Three electronic units in a mobile robot are to be mounted on the bench and then dropped in together. Design what carries them. Positions are from its centre on the robot's floor plate, x lengthwise.

- Floor plate: M4 threads at (±35, ±142), reached only from above.
- Computer, 90 x 103 mm, 480 g: M3 threads in its underside at x ±35, y 23 and 107.
- USB hub, 96 x 40 mm, 130 g: M3 at (±35, -22).
- Interface box, 80 x 55 mm, 120 g: M3 at (±28, -85).
- Free floor: x from -54 to 59, between a castor support and the battery; y ±188, between posts.
- Jolts of three times the units' weight; dry, indoors.
- 300 a year.

All three units are screwed from underneath, so they need a raised floor with room for screw heads. I use a top hat of 2 mm 5052-H32 sheet, lasered and bent: 256 mm wide over the legs and 20 mm high, which leaves 18 mm below the top.

Feet of 22 mm stand outward on both sides and put the M4 screws 14 mm clear of the legs, where a driver reaches them from above. Over the feet it measures 300 mm. Its 104 mm length supports the 96 mm hub and fits the 113 mm between castor support and battery.

The units weigh 0.73 kg, so a jolt gives about 22 N. Even if all of it acted at mid-span, the moment would be 22 × 256 / 4 = 1.4 N m, about 22 MPa across a pair of screw holes. Holes are 3.4 mm for the units and 4.5 mm for the feet. The aluminium is left bare.

The part in CadQuery (millimetres):

```python
"""Computer tray."""

import cadquery as cq

SIDES = (-1, 1)
QUARTERS = [(sx, sy) for sx in SIDES for sy in SIDES]
CLEAR = {3: 3.4, 4: 4.5}  # clearance holes
SHEET = 2  # brackets and trays
TRAY_L = 100
FRONT_TRAY_W = 256
TRAY_H = 20
TRAY_FOOT = 22
TRAY_HOLES = (70, FRONT_TRAY_W + 28)
COMPUTER_Y = 65
COMPUTER_HOLES = [(sx * 35, sy * 42) for sx, sy in QUARTERS]
HUB_Y = -22
HUB_HOLES = [(-35, 0), (35, 0)]
LIDAR_BOX_Y = -85
LIDAR_BOX_HOLES = [(-28, 0), (28, 0)]


def hat(width, height, foot, t, length):
    """A top hat: width over its legs, height over all, feet that stand out from the legs.

    The sheet is bent with an inside radius of one thickness.
    """
    leg = width / 2
    half = [
        (leg - t, height - t),
        (leg - t, 0),
        (leg + foot, 0),
        (leg + foot, t),
        (leg, t),
        (leg, height),
    ]
    body = (
        cq.Workplane("YZ")
        .polyline(half + [(-u, v) for u, v in half[::-1]])
        .close()
        .extrude(length / 2, both=True)
    )

    def is_bend(e):
        return abs(e.Center().y) < leg + t / 2

    def is_inside(e):
        return t / 2 < e.Center().z < height - t / 2

    body = body.edges("|X").filter(lambda e: is_bend(e) and is_inside(e)).fillet(t)
    return body.edges("|X").filter(lambda e: is_bend(e) and not is_inside(e)).fillet(2 * t)


UNIT_SPOTS = [(x, at + y) for at, holes in ((COMPUTER_Y, COMPUTER_HOLES), (HUB_Y, HUB_HOLES), (LIDAR_BOX_Y, LIDAR_BOX_HOLES)) for x, y in holes]

result = (
    hat(FRONT_TRAY_W, TRAY_H, TRAY_FOOT, SHEET, TRAY_L + 2 * SHEET)
    .copyWorkplane(cq.Workplane("XY", origin=(0, 0, TRAY_H)))
    .rarray(*TRAY_HOLES, 2, 2)
    .hole(CLEAR[4])
    .pushPoints(UNIT_SPOTS)
    .hole(CLEAR[3])
)
```
